- Two short fingers at the end of a toy robot's hand. They are for looks and grip nothing.
- The hand is a shell in two halves that close round this part from front and back.
- Datum: middle of the hand's opening, z up into the hand. The opening is 5.0 x 11.8 with round ends, the long way from front to back.
- Inside, on one long side only, a ledge starts 2.5 from the middle with its top at z 3.65. A stop lies above at z 5.15. Both run right through the hand from front to back.
- A child may pull the fingers with 70 N. They must stay in, and have no sharp tips.
- 400,000 a year, two to a robot.

The hand closes round the part, so a flange behind the ledge is enough to hold it, with no screw or glue. The flange is 1.2 mm thick and reaches 1.8 mm past the body on the ledge's side, with 0.15 mm of play above and below.

ABS, injection moulded. The body is 4.8 x 11.6 mm, 0.1 mm clear of the opening all round. Two tapered fingers run 10.5 mm out of the hand, with rounded tips. Solid roots of 4.6 mm would sink, so a 2.4 mm core runs into each from above, and a 2.2 mm slot joins the two cores. All of it draws along the fingers.

The cores run down to z -6.5. If they ended at z -2, the fingers would still be 4.5 mm thick there and solid from there on, so they would sink below the cores. The longer cores leave walls of at least 0.9 mm, and solid tips no more than 3.1 mm across.

The flange is the weak spot. If it were only as long as the body's straight side, 6.8 mm, and 70 N bore midway on the ledge, 0.95 mm from the root, the bending would be 70 x 0.95 / 1.63 = 41 MPa, about where ABS yields. That leaves no margin, so the flange is 9 mm long, front to back. The bending is then 70 x 0.95 / 2.16 = 31 MPa, a quarter below yield. A pull test has to confirm it.

The part in build123d (millimetres):

```python
"""Claw."""

import math
from build123d import *

CUT = Mode.SUBTRACT
XY = Plane.XY
XZ = Plane.XZ


def rect(u0, u1, v0, v1, r=0):
    return [(u0, v0, r), (u1, v0, r), (u1, v1, r), (u0, v1, r)]


def tan(angle):
    return math.tan(math.radians(angle))


RIB = 1.2
FINGER_Y = 3.4
FINGER_D = 4.8
FINGER_L = 10.5
CLAW_BASE, CLAW_FLANGE = 1.2, 3.8
FLANGE_L, CORE_END = 9, -6.5  # the flange's length, front to back, and where the fingers' cores end


def outline(points, grow=0):
    """A flat face through corners (u, v, radius), grown all round."""
    corners = [(Vector(p[0], p[1]), p[2] if len(p) > 2 else 0) for p in points]
    if sum(a.cross(b).Z for (a, _), (b, _) in zip(corners, corners[1:] + corners[:1])) < 0:
        corners.reverse()
    bends = []
    for k, (p, r) in enumerate(corners):
        a, b = (p - corners[k - 1][0]).normalized(), (corners[(k + 1) % len(corners)][0] - p).normalized()
        half = math.atan2(a.cross(b).Z, a.dot(b)) / 2
        out = Vector((a + b).Y, -(a + b).X).normalized()
        p, r = p + out * grow / math.cos(half), max(r + math.copysign(1, half) * grow, 0) if r else 0
        reach = r * abs(math.tan(half))
        bends.append((p - a * reach, p - out * math.copysign(r / math.cos(half) - r, half), p + b * reach))
    edges = []
    for (start, middle, end), following in zip(bends, bends[1:] + bends[:1]):
        if (end - start).length > 1e-4:
            edges.append(Edge.make_three_point_arc(start, middle, end))
        if (following[0] - end).length > 1e-4:
            edges.append(Edge.make_line(end, following[0]))
    return Face(Wire(edges))


def prism(plane, points, start, end, draft=0, grow=0):
    """An outline extruded from depth start to depth end; it widens on the way by draft."""
    if draft > 0:
        start, end, grow = end, start, grow + abs(end - start) * tan(draft)
    way, length = math.copysign(1, end - start), abs(end - start)
    face = outline([(way * p[0], *p[1:]) for p in points], grow)
    solid = Solid.extrude_taper(face, (0, 0, length), abs(draft)) if draft else Solid.extrude(face, (0, 0, length))
    return Plane(plane.origin + plane.z_dir * start, plane.x_dir * way, plane.z_dir * way) * solid


def rod(plane, at, d, start, end, draft=0):
    """A round feature, d across at depth start; it widens toward depth end by draft."""
    way, length = math.copysign(1, end - start), abs(end - start)
    base = Plane(plane.from_local_coords((at[0], at[1], start)), plane.x_dir * 0.8 + plane.y_dir * 0.6, plane.z_dir * way)
    return Solid.make_cone(d / 2, d / 2 + length * tan(draft), length, base) if draft else Solid.make_cylinder(d / 2, length, base)


def around(at, w, h, r=0):
    return rect(at[0] - w / 2, at[0] + w / 2, at[1] - h / 2, at[1] + h / 2, r)


def turned(points):
    """A half section (r, z) for a revolve about z."""
    return XZ * outline(points)


with BuildPart() as claw:
    with BuildSketch(XY.offset(CLAW_BASE)):
        SlotOverall(2 * FINGER_Y + FINGER_D, FINGER_D, rotation=90)
    extrude(amount=CLAW_FLANGE + RIB - CLAW_BASE)
    extrude(XY.offset(CLAW_FLANGE) * outline(rect(-FINGER_D / 2 - 1.8, -1, -FLANGE_L / 2, FLANGE_L / 2)), RIB)
    for y in (-FINGER_Y, FINGER_Y):
        add(Pos(0, y) * Solid.revolve(turned([(0, CLAW_BASE), (0, -FINGER_L), (0.8, -FINGER_L, 0.75), (2.25, -2.5, 12), (2.3, CLAW_BASE)]), 360, Axis.Z))
        add(rod(XY, (0, y), 2.4, CLAW_FLANGE + RIB, CORE_END, -3), mode=CUT)
    add(prism(XY, around((0, 0), 2.2, 2 * FINGER_Y), CLAW_FLANGE + RIB, CLAW_BASE + 1.3), mode=CUT)

result = claw.part
```
